For safety, a valve's steel housing must be earthed through its cable plug, and this contact has to engage before the two current blades, which stand 11 mm above the terminal base. Heights count from the housing's flat face, distances from the socket's middle. The plug takes a blade 6.3 × 0.8 mm, centred 9 mm to one side; an M3 thread lies 8.75 mm to the other side. A circuit board crosses the middle with its underside at 1.5 mm. The base's roof spans 6 to 8 mm and has a slot of 1.0 × 6.5 mm for the blade; below the roof there is room 9 mm wide. Pulling off the plug must not bend the contact. One per valve, 20,000 a year.

Screw and contact lie on opposite sides of the socket, so the blade is an L whose foot passes under the board. In 0.8 mm brass C260 the foot leaves 0.7 mm to the board. It is blanked from strip, bent once and tinned.

A 3.2 mm hole lets an M3 screw clamp the foot metal to metal on the housing, with no plastic in the joint that could creep and loosen the earth path. The bend has a 0.8 mm inner radius, equal to the thickness.

The upright ends 20 mm above the housing, 12 mm above the roof, and so meets the plug 1 mm before the current blades. Its corners are rounded to 1.5 mm.

Two wings widen it to 8.5 mm just under the roof, with 0.2 mm of play. When the plug is pulled off they catch beside the slot, so the roof takes the pull and the bend does not open.

CAD program (FreeCAD, mm):

```python
"""Earth blade."""

import math

import FreeCAD as App
import Part
from FreeCAD import Vector

BASE_H = 8
BASE_WALL = 2
BASE_SCREW_Y = 8.75
BASE_HOLE = 3.2
BLADE_W = 6.3
BLADE_T = 0.8
BLADE_OFF = 9
BLADE_R = 1.5
EARTH_PROUD, EARTH_BEND_R, BLADE_PLAY = 12, 0.8, 0.2  # it meets the plug first
EARTH_SCREW = (0, -BASE_SCREW_Y)
EARTH_BEND_Y, EARTH_TOE_Y = BLADE_OFF - BLADE_T / 2 - EARTH_BEND_R, -BASE_SCREW_Y - BLADE_W / 2
WING_W, WING_H, WING_R = 8.5, 2.5, 0.4  # under the base's roof, they take the plug's pull
WING_Z = BASE_H - BASE_WALL - BLADE_PLAY - WING_H / 2

rise = EARTH_BEND_R + BLADE_T
top = BASE_H + EARTH_PROUD
inner, outer = BLADE_OFF - BLADE_T / 2, BLADE_OFF + BLADE_T / 2


def side(y, z):
    """A point of the blade's side profile."""
    return Vector(-BLADE_W / 2, y, z)


def bend(r):
    """The middle of the bend at radius r."""
    return side(EARTH_BEND_Y + r * math.sqrt(0.5), rise - r * math.sqrt(0.5))


# foot, bend and upright in one strip
profile = Part.Wire([
    Part.LineSegment(side(EARTH_TOE_Y, 0), side(EARTH_BEND_Y, 0)).toShape(),
    Part.Arc(side(EARTH_BEND_Y, 0), bend(rise), side(outer, rise)).toShape(),
    Part.LineSegment(side(outer, rise), side(outer, top)).toShape(),
    Part.LineSegment(side(outer, top), side(inner, top)).toShape(),
    Part.LineSegment(side(inner, top), side(inner, rise)).toShape(),
    Part.Arc(side(inner, rise), bend(EARTH_BEND_R), side(EARTH_BEND_Y, BLADE_T)).toShape(),
    Part.LineSegment(side(EARTH_BEND_Y, BLADE_T), side(EARTH_TOE_Y, BLADE_T)).toShape(),
    Part.LineSegment(side(EARTH_TOE_Y, BLADE_T), side(EARTH_TOE_Y, 0)).toShape(),
])
blade = Part.Face(profile).extrude(Vector(BLADE_W, 0, 0))

# the corners at the toe and the tip are the only edges as long as the blade is thick
blade = blade.makeFillet(BLADE_R, [e for e in blade.Edges if abs(e.Length - BLADE_T) < 1e-4])
blade = blade.cut(Part.makeCylinder(BASE_HOLE / 2, BLADE_T + 2, Vector(*EARTH_SCREW, -1)))

wings = Part.makeBox(WING_W, BLADE_T, WING_H, Vector(-WING_W / 2, inner, WING_Z - WING_H / 2))
wings = wings.makeFillet(WING_R, [e for e in wings.Edges if abs(e.Length - BLADE_T) < 1e-4])

result = blade.fuse(wings).removeSplitter()
Part.show(result)
```
